Two upright steel columns hold the workpieces in a screw-driving cell. Design the foot that fixes one column to the deck; a year's output takes 200.

The column is a 35 mm round bar that stands on the deck. One side has a flat along its whole length, 16 mm from the axis, and the flat must keep facing the robot. The deck is 6 mm steel plate with four M6 threads on a 68 mm circle, at 45° to the flat's direction.

A screwdriver pushes against the work with 39 N, up to 445 mm above the deck, and nearly all of it can fall on one column. The column must not rock when that happens. Fitters need to draw it out again. The foot is in plain view and gets handled, indoors.

Rocking is the main risk. A slip fit of 0.04 mm over a guided length L lets the column lean 0.04 × 445 / L at the work. With L = 80 mm that is 0.2 mm, and half the length would double it. So the socket is 80 mm high, and an M6 set screw at 50 mm presses the column against the bore to take up the rest. The screw bears on the flat, which also keeps the column facing the right way and spares its round surface.

It is turned from C45 bar: a 50 mm body on a flange 85 mm across and 10 mm thick. The bore of 35.04 mm goes right through, so the column stands on the deck and its weight does not pass through the screw. Four 6.6 mm holes take the deck screws. The push makes 39 × 0.445 = 17 N m, or about 180 N on each of two screws 48 mm from the other pair. Chrome plate suits handling.

The part in FreeCAD (millimetres):

```python
"""Column socket."""

import math
import FreeCAD as App
import Part
from FreeCAD import Vector

LEAD_IN, SLIP = 0.5, 0.04
CLEAR = {3: 3.4, 4: 4.5, 5: 5.5, 6: 6.6, 8: 9, 10: 11}


def ring(circle, count, start=0.0, about=(0, 0)):
    """Points on a bolt circle."""
    turns = [math.radians(start + 360 * k / count) for k in range(count)]
    return [(about[0] + circle / 2 * math.cos(t), about[1] + circle / 2 * math.sin(t)) for t in turns]


COLUMN = 35
COLUMN_FLAT = 16
SOCKET, SOCKET_HEIGHT, SOCKET_FLANGE, SOCKET_FOOT, SOCKET_BOLTS, SOCKET_SCREW_Z = 50, 80, 85, 10, ring(68, 4, 45), 50
SCREW = 6


def broken(profile):
    """A turned outline (r, z), with each corner (r, z, c) broken by a chamfer c."""
    points = []
    for k, (r, z, *edge) in enumerate(profile):
        for other in (profile[k - 1], profile[(k + 1) % len(profile)]) if edge else ():
            share = edge[0] / math.dist((r, z), other[:2])
            points.append((r + (other[0] - r) * share, z + (other[1] - z) * share))
        if not edge:
            points.append((r, z))
    return points


def turned(profile):
    """An outline (r, z), revolved about z."""
    points = [Vector(r, 0, z) for r, z in broken(profile)]
    face = Part.Face(Part.makePolygon(points + points[:1]))
    return face.revolve(Vector(0, 0, 0), Vector(0, 0, 1), 360)


def column_socket_profile():
    bore, r, flange = (COLUMN + SLIP) / 2, SOCKET / 2, SOCKET_FLANGE / 2
    return [(bore, 0, LEAD_IN), (flange, 0, LEAD_IN), (flange, SOCKET_FOOT, 1), (r, SOCKET_FOOT, 1), (r, SOCKET_HEIGHT, 1), (bore, SOCKET_HEIGHT, 1)]


profile = column_socket_profile()

# Bolt holes through the flange, running 1 mm past both faces
cuts = [Part.makeCylinder(CLEAR[6] / 2, SOCKET_FOOT + 2, Vector(x, y, -1)) for x, y in SOCKET_BOLTS]

# Clamping screw through the +X wall, running 1 mm past the outside
cuts.append(Part.makeCylinder(SCREW / 2, SOCKET / 2 + 1 - COLUMN_FLAT, Vector(COLUMN_FLAT, 0, SOCKET_SCREW_Z), Vector(1, 0, 0)))

result = turned(profile).cut(cuts)
Part.show(result)
```
